A worm shaft in a camera head pushes endways on its ball bearing, 8 × 22 × 7 mm, which lies flush in the wall of an aluminium bracket; keep the bearing from coming out. With the worm's axis as datum, the wall is 27 mm wide and has two M3 threads, 14.5 mm above and below the axis. A nut, 13 mm across its flats, turns with the shaft just outside the bearing. The push is 170 N at the drive's rated torque, and 370 N if the head jams. It is dry inside the head, up to 75 °C. Two go into each robot, so 300 a year.

Only the bearing's outer ring may be touched, since the inner ring and the nut turn. A flat plate does that, laser-cut from 3 mm 5052 and tumbled.

- The bore is 18.5 mm. It laps the 22 mm ring by 1.75 mm all round, and clears the nut's 15 mm corners. The nut is 4 mm high and stands only 1 mm out of the plate, too little for a spanner, so it is tightened first and the plate set over it.
- The plate is 25 × 37 mm with 4 mm corners, so it stays within the wall's width. The two holes are 3.4 mm for M3, and screws of M3 × 8 reach 5 mm into the wall.
- Beside the bore, two strips of 3.25 mm carry the bending. If the ring bears evenly, each screw takes 85 N with a lever of about 8 mm: 690 / (6.5 × 3² / 6) = 71 MPa, under the 193 at which the alloy yields.
- The jam sets the thickness. In 2 mm sheet the same sum gives about 350 MPa, 1.8 times the yield, and the plate would bend. In 3 mm it gives 350 × (2 / 3)² = 155 MPa, under the yield. A jam test must still show that the plate stays flat.

The part in CadQuery (millimetres):

```python
"""Bearing retainer."""

import cadquery as cq

RETAINER_PITCH = 29
RETAINER_T = 3  # 2 would bend when the head jams

CLEARANCE = {2.5: 2.9, 3: 3.4, 4: 4.5, 5: 5.5, 6: 6.6}

WALL_HALF = 13.5
WORM_PASS = 19
RETAINER_SCREWS = [(0, way * RETAINER_PITCH / 2) for way in (-1, 1)]


result = (
    cq.Workplane("XY")
    .rect(2 * WALL_HALF - 2, RETAINER_PITCH + 8)
    .extrude(RETAINER_T)
    .edges("|Z")
    .fillet(4)
    .cut(cq.Workplane("XY").pushPoints(RETAINER_SCREWS).circle(CLEARANCE[3] / 2).extrude(RETAINER_T))
    .cut(cq.Workplane("XY").circle((WORM_PASS - 0.5) / 2).extrude(RETAINER_T))
)
```
